To connect a wire without tools, a fitter pulls a small lever at the top of a breaker pole forward, with at most 40 N, and it must stay open by itself. Positions are from its pivot: two 5 mm trunnions that meet in the middle, between bearing faces 14.9 mm apart. The lever must push a sprung clamp 7 mm back against 25 N rising to 119 N; the clamp's flat front stands 5.8 mm behind the pivot and reaches from 12.9 mm below to 3 mm above it. A fixed stop lies 4.4 mm above the pivot, 8 to 13.5 mm behind. The housing's front wall, 2 to 4 mm before the pivot, is open from 5.7 mm below it upward; the opening's rear edge, 6.8 mm behind the pivot and up to 10.7 mm above it, stops the lever when shut. A rubber ring of 1.5 mm cord on each trunnion is to brake the lever. Behind it, a wire tower begins 9 mm back at 15 mm up and slopes to 21 mm back at 31 mm up. Yearly need: 180,000.

A cam on the lever itself turns the pull into clamp travel. Its lobe has a 2.5 mm radius and sits 10.5 mm from the pivot, 72 degrees below horizontal when shut. Swinging 82 degrees, it moves the clamp 7 mm and stops 10 degrees past horizontal, where the clamp's spring holds it against the stop.

The grip is 25.8 mm from the pivot. The hardest point is midway: 85 N x 7.1 mm / 25.8 mm = 23 N before friction. Dry, with a friction of 0.3, the worst point is 30 degrees below horizontal: the clamp's 103 N acts on 5.3 mm plus 0.3 x 11.6 mm, and the trunnions add 0.3 x 142 N x 2.5 mm. That makes 39 N at the grip, and the rubber rings' drag comes on top, so a dry lever can't be relied on to stay within 40 N. The cam must be greased: with 0.1 there, the pull falls to about 30 N, which leaves 10 N for the rings.

The grip is a cross-bar 18.6 mm wide above a 6.6 mm waist, so two fingertips can get behind it. The lever is moulded in PA6-GF30 V0, with side pockets that leave a 1.6 mm web and keep the sections even.

Each side has a recess that leaves the rubber ring 1.2 mm. Squeezed by 0.3 mm, it keeps the lever up when a wire holds the clamp off the cam.

The model, in FreeCAD:

```python
"""Terminal lever."""

import FreeCAD as App
import Part
from FreeCAD import Vector
from math import atan2, cos, hypot, radians, sin, tan

DRAFT = 0.6
PLAY = 0.1
LEVER = (4, 120)
LEVER_W, LEVER_R, LEVER_L, RECESS = 14.5, 5.2, 25.8, (10.8, 114.3)
CAM_R = 10.5
CAM_ANGLE = -71.7
LOBE = 2.5
TRUNNION, RING_X, RING_CORD, RING_GAP = 5, LEVER_W / 2 - 1, 1.5, 1.2

ORIGIN, AXIS = Vector(0, 0, 0), Vector(1, 0, 0)


def drafted(points, amount, x=0, leans=None):
    """A prism along X that narrows by the mould's draft.

    The points (y, z) run counterclockwise; leans holds each wall's share of the draft.
    """
    inset = abs(amount) * tan(radians(DRAFT))
    walls = []
    for p, q, lean in zip(points, points[1:] + points[:1], leans or [1] * len(points)):
        length = hypot(q[0] - p[0], q[1] - p[1])
        walls.append(((p[1] - q[1]) / length, (q[0] - p[0]) / length, inset * lean))
    foot, top = [], []
    for i, (y, z) in enumerate(points):
        (ay, az, a), (by, bz, b) = walls[i - 1], walls[i]
        det = ay * bz - az * by
        foot.append(Vector(x, y, z))
        top.append(Vector(x + amount, y + (a * bz - b * az) / det, z + (b * ay - a * by) / det))
    outlines = [foot, top]
    outlines += [[foot[i - 1], foot[i], top[i], top[i - 1]] for i in range(len(points))]
    faces = [Part.Face(Part.makePolygon(o + o[:1])) for o in outlines]
    return Part.makeSolid(Part.makeShell(faces))


def drafted_sector(centre, start, angle, amount, x=0):
    """A sector of a drafted disc, counterclockwise from the point start."""
    radius = hypot(start[0] - centre[0], start[1] - centre[1])
    scale = 1 - abs(amount) * tan(radians(DRAFT)) / radius
    tip = [c + (s - c) * scale for c, s in zip(centre, start)]
    base = Vector(x, *centre)
    section = Part.makePolygon([base, Vector(x, *start), Vector(x + amount, *tip), Vector(x + amount, *centre), base])
    return Part.Face(section).revolve(base, AXIS, angle)


def drafted_slot(near, far, radius, amount, x=0):
    """A drafted slot along the cam, between two distances from the pivot."""
    bar = drafted([(near, -radius), (far, -radius), (far, radius), (near, radius)], amount, x, [1, 0, 1, 0])
    ends = [
        drafted_sector((far, 0), (far, -radius), 180, amount, x),
        drafted_sector((near, 0), (near, radius), 180, amount, x),
    ]
    return bar.multiFuse(ends).removeSplitter().rotated(ORIGIN, AXIS, CAM_ANGLE)


# lever and its drum
a0, a1 = radians(173.5), radians(350)
drum_start = (LEVER_R * cos(a0), LEVER_R * sin(a0))
drum_end = (LEVER_R * cos(a1), LEVER_R * sin(a1))
corner = (RECESS[0] - LEVER[0], 9.7)
back = (drum_start[0] + sin(a0) * (LEVER_L - 0.4), drum_start[1] - cos(a0) * (LEVER_L - 0.4))
# the rear wall (+Y) meets the drum at a slight angle
lean = cos(a1 + radians(90) - atan2(corner[1] - drum_end[1], corner[0] - drum_end[0]))
arm = drafted(
    [(0, 0), drum_end, corner, (4, 19), (2, LEVER_L), back, drum_start],
    LEVER_W / 2,
    leans=[0, lean, 1, 1, 1, 1, 0],
)
drum = drafted_sector((0, 0), drum_start, 176.5, LEVER_W / 2)
lever = arm.fuse(drum).removeSplitter()

# waist; its top ends inside the T-bar
outline = [(0, -6), (LEVER_W / 2, -6), (LEVER_W / 2, 7), (3.3, 18.5), (3.3, LEVER_L - 3),
           (7, LEVER_L - 1), (7, LEVER_L + 1), (0, LEVER_L + 1), (0, -6)]
waist = Part.Face(Part.makePolygon([Vector(x, -6, z) for x, z in outline])).extrude(Vector(0, 14, 0))
waist = waist.makeFillet(3, [
    e for e in waist.Edges
    if e.BoundBox.YLength > 13 and 0 < e.CenterOfMass.z < LEVER_L - 2
])
lever = lever.common(waist).removeSplitter()

flank = [e for e in lever.Edges if e.BoundBox.XMin > 1 and e.CenterOfMass.z < LEVER_L - 1.2]
lever = lever.makeFillet(0.6, [e for e in flank if e.CenterOfMass.y < -1.5 or e.CenterOfMass.z < 0])

# T-bar
bar = Part.makeCone(2.3, 2.3 - 9.3 * tan(radians(DRAFT)), 9.3, Vector(0, -0.1, LEVER_L), AXIS)
bar = bar.makeFillet(2, [e for e in bar.Edges if e.BoundBox.XMin > 9])
lever = lever.fuse(bar).removeSplitter()

# cam
lever = lever.fuse(drafted_slot(0, CAM_R, LOBE + PLAY / 2, LEVER_W / 2)).removeSplitter()

# side pockets
depth = 0.8 - LEVER_W / 2
for pocket in (
    drafted([(-2.6, 5.4), (4.2, 5.4), (5, 9.7), (2.8, 17.4), (-1.3, 17.4)], depth, LEVER_W / 2),
    drafted([(-1.1, 18.8), (2.4, 18.8), (1.5, 22.4), (-0.8, 22.4)], depth, LEVER_W / 2),
    drafted_slot(2 * 8.4 - CAM_R, CAM_R, 1, depth, LEVER_W / 2),
):
    lever = lever.cut(pocket)

lever = lever.cut(Part.makeCylinder(TRUNNION / 2 + PLAY, LEVER_W, ORIGIN, AXIS))
# seat of the friction ring
lever = lever.cut(Part.makeCylinder(TRUNNION / 2 + RING_CORD + 0.3, RING_GAP, Vector(RING_X, 0, 0), AXIS))

result = lever.fuse(lever.mirror(ORIGIN, AXIS)).removeSplitter()
Part.show(result)
```
